Between a taper bearing's inner ring and the 44 mm eccentric of a crankshaft there is a 2 mm gap to fill on the 35 mm journal, inside a 62 mm bore. The part filling it turns with the shaft in grease, passes on the bearing's thrust (about 3 kN of preload, some 20 kN in an emergency stop), and keeps a roller cage from wandering endwise. That cage is a ring from 47 to 57 mm in diameter, centred 2.2 mm off the journal; 12,000 pieces are needed a year.

A flat ring does both jobs. At 12,000 a year it is blanked from hard spring steel strip, which resists the rubbing cage without heat treatment, and tumbled to take off the burr.

The thickness is the 2 mm of the gap. The bore is 35.3 mm, so the ring slides freely along the journal and is then clamped by the bearing.

The outside diameter is 54 mm. On the side of the throw the cage's inner edge lies 23.5 + 2.2 = 25.7 mm from the journal's axis, so a 27 mm radius still covers 1.3 mm of it; elsewhere it covers more. The surrounding bore stays 4 mm away. Over the eccentric's face, roughly 470 mm² inside its chamfer, 20 kN gives about 42 MPa.

CAD program (CadQuery, mm):

```python
"""Crank washer."""

import cadquery as cq

JOURNAL_D = 35
WASHER_OD, WASHER_T = 54, 2
SEAT_PLAY = 0.3  # of the washer on the journal, across the diameter
bore = JOURNAL_D + SEAT_PLAY
outer = WASHER_OD
thickness = WASHER_T

ring = (
    cq.Workplane("XY")
    .circle(outer / 2)
    .circle(bore / 2)
    .extrude(thickness)
)

result = ring
```
